In a balance, a coil hangs in a ring-shaped magnetic gap and carries the load. This part returns the flux round the outside and holds the magnet. Heights in mm from the flat plate it stands on.

- Magnet: a samarium-cobalt ring 25.5 across, bore 5, 6 high, underside at 3.5; to be centred. On it lies a pole, 26 across, from 9.5 to 14.5.
- The gap needs about 0.28 T over the pole's height.
- Coil: 32.4 across, moving 0.4 up and down. It must never touch.
- The coil's lever, 9 wide, crosses the axis between heights 18 and 22 and passes out on both sides. The coil's two thin leads leave it at 14.5 and pass out below the lever.
- A temperature sensor, 4.8 across, enters the magnet's bore from below.
- Fixing from below at 15 either side of the axis, square to the lever. A flat lid closes the top at 25.
- Free radius: 22.
- 8,000 a year, in dry indoor air.

Flux wants soft iron, and the fits want turning. A free-cutting low-carbon steel gives both at a fair price, and nickel plating keeps it from rusting.

The bore is 34 mm, which leaves 0.8 mm round the coil. The outside is 42 mm. The gap's flux is 0.28 T x 471 mm² = 0.13 mWb, but the magnet gives more, as much of its flux leaks past the gap. To drive 0.28 T across the 4 mm gap, the 6 mm magnet gives up 0.28 x 4 / 6 = 0.19 T of its remanence of about 1 T. That leaves 0.8 T over its 491 mm², or 0.39 mWb. The 4 mm wall has 477 mm² and so carries at most about 0.8 T. The floor under the magnet's rim, 3.5 mm thick there, has 280 mm² and carries about 1.4 T. Both stay below saturation, which is near 2 T for this steel, but the floor must not be made thinner.

A seat 25.6 mm across and 0.5 mm deep centres the magnet and is turned in line with the bore. A 5 mm hole through the floor admits the sensor.

A slot 14 mm wide, milled across the rim from 13 mm up, lets the lever through with 2.5 mm a side, and the coil's leads below it. It takes a little iron from beside the pole's top. Two M3 threads in the floor and three M2 threads in the rim take the fixing and the lid.

The part in build123d (millimetres):

```python
"""Magnet pot."""

from math import cos, radians, sin
from build123d import *

pot_d, pot_bore, pot_floor, pot_h, pot_slot, pot_screw_x = 42, 34, 4, 25, (14, 13), 15
magnet_d = 25.5
magnet_bore = 5
magnet_z = 3.5
seat_play = 0.1
cover_screws = [(19 * cos(radians(a)), 19 * sin(radians(a))) for a in (0, 120, 240)]
PITCH = {1.6: 0.35, 2: 0.4, 2.5: 0.45, 3: 0.5, 4: 0.7, 8: 1.25}
UP = (Align.CENTER, Align.CENTER, Align.MIN)


def outline(corners, plane=Plane.XY):
    """A face through corners (u, v) or (u, v, radius)."""
    with BuildSketch(plane) as sketch:
        Polygon(*[c[:2] for c in corners], align=None)
        for u, v, radius in (c for c in corners if len(c) == 3):
            fillet(sketch.vertices().sort_by_distance((u, v))[0], radius)
    face = sketch.sketch.face()
    return face if face.normal_at().dot(plane.z_dir) > 0 else -face


def turned(profile):
    """A round piece from its half section (radius, z)."""
    with BuildPart() as piece:
        revolve(outline(profile, Plane.XZ), Axis.Z)
    return piece.part


def tapped(d, depth):
    """A blind tapped hole down from z = 0, with its drilled run-out."""
    core, end = (d - PITCH[d]) / 2, -depth - 3 * PITCH[d]
    return turned([(0, 0), (d / 2, 0), (d / 2, -depth), (core, -depth), (core, end), (0, end - 0.6 * core)])


magnet_seat = magnet_d + seat_play

with BuildPart() as pot:
    add(turned([(magnet_bore / 2, 0), (pot_d / 2, 0), (pot_d / 2, pot_h), (pot_bore / 2, pot_h), (pot_bore / 2, pot_floor),
                (magnet_seat / 2, pot_floor), (magnet_seat / 2, magnet_z), (magnet_bore / 2, magnet_z)]))
    with Locations((0, 0, pot_slot[1])):
        Box(pot_slot[0], pot_d, pot_h, align=UP, mode=Mode.SUBTRACT)
    with Locations(*[(s * pot_screw_x, 0, pot_floor) for s in (-1, 1)]):
        Hole(1.5, pot_floor)  # M3
    with Locations(*[(*at, pot_h) for at in cover_screws]):
        add(tapped(2, 4.5), mode=Mode.SUBTRACT)

result = pot.part
```
